A ceiling robot's cable duct ends in a flat cast face, 142 × 108 mm, with a mouth of 114 × 82 mm. This part closes the mouth and carries the robot's half of a two-part plug. Measured from the centre of the face, the casting has four M4 threads on a 123 × 90 mm rectangle. Two connector inserts, each with a 64 × 34 mm body, sit with their centres 17.5 mm above and below the centre. They are screwed on from behind through 83.5 × 34 mm ears, with four M3 screws each on 77.5 × 27 mm. The lower one carries the motors' power, from a 310 V DC link; the casting is earthed. The cabinet's plug hood lands on the front and is pulled down by four M5 screws on 103 × 69 mm. Fitters plug and unplug it at each change of site, in dry halls; 200 are needed a year.

Everything here lies in one plane, so a flat plate will do. I cut it by laser from 5 mm aluminium 5052-H32, 142 × 108 mm with 12 mm corners, and powder coat it.

The two insert bodies stand only 1 mm apart, which leaves no room for a bar between them. One window of 65 × 70 mm takes both, with 0.5 mm round the outside.

The thickness comes from the threads. The hood's M5 screws are undone at every move, and 5 mm gives them six turns. The eight M3 threads get ten. All twelve are drilled and tapped right through in a jig, because the laser's edge is no basis for a thread. The four holes to the casting are 5 mm for M4, so the plate can shift a little on the cast face.

Powder all over would leave the plate no sure path to earth: it insulates the plate from the casting and from its screws' heads, and a loose power wire behind it could make it live. So I have a ring of 10 mm diameter round one of the M4 holes masked on the front, and that screw gets a toothed washer, 8 mm across, under its head. The teeth bite into the bare aluminium, and the screw ties the plate to the casting.

The model, in FreeCAD:

```python
"""Box plate."""

import FreeCAD as App
import Part
from FreeCAD import Vector

CLEAR = {3: 3.4, 4: 4.5, 5: 5.5, 6: 6.6, 10: 11}
DUCT_W = 142
DUCT_H = 108
BOX_PLATE_T, BOX_PLATE_CORNER, BOX_SCREWS = 5, 12, (123, 90)  # round one of these screws, a ring of 10 on the front is masked from the powder, for the earth
HOOD_SCREWS = (103, 69)
INSERT_Y = 17.5
INSERT_BODY = (64, 34)
INSERT_SCREWS = (77.5, 27)


def corners(w, h, y=0):
    return [(sx * w / 2, y + sy * h / 2) for sx, sy in ((1, 1), (-1, 1), (-1, -1), (1, -1))]


def drilled(places, d, depth, z=0, up=False):
    """The room of holes that start at height z and run down, or up."""
    return [Part.makeCylinder(d / 2, depth, Vector(x, y, z), Vector(0, 0, 1 if up else -1)) for x, y in places]


def rounded_box(w, h, t, r):
    """A box centred on the z axis, standing on z = 0, with its upright edges rounded."""
    box = Part.makeBox(w, h, t, Vector(-w / 2, -h / 2, 0))
    return box.makeFillet(r, [e for e in box.Edges if e.BoundBox.ZLength > t / 2])


INSERT_HOLES = [*corners(*INSERT_SCREWS, INSERT_Y), *corners(*INSERT_SCREWS, -INSERT_Y)]

plate = rounded_box(DUCT_W, DUCT_H, BOX_PLATE_T, BOX_PLATE_CORNER)
window = rounded_box(INSERT_BODY[0] + 1, INSERT_BODY[1] + 2 * INSERT_Y + 1, BOX_PLATE_T, 2)
holes = [
    *drilled(corners(*BOX_SCREWS), CLEAR[4] + 0.5, BOX_PLATE_T, BOX_PLATE_T),
    *drilled(corners(*HOOD_SCREWS), 5, BOX_PLATE_T, BOX_PLATE_T),
    *drilled(INSERT_HOLES, 3, BOX_PLATE_T, BOX_PLATE_T),
]

result = plate.cut([window, *holes]).removeSplitter()
Part.show(result)
```
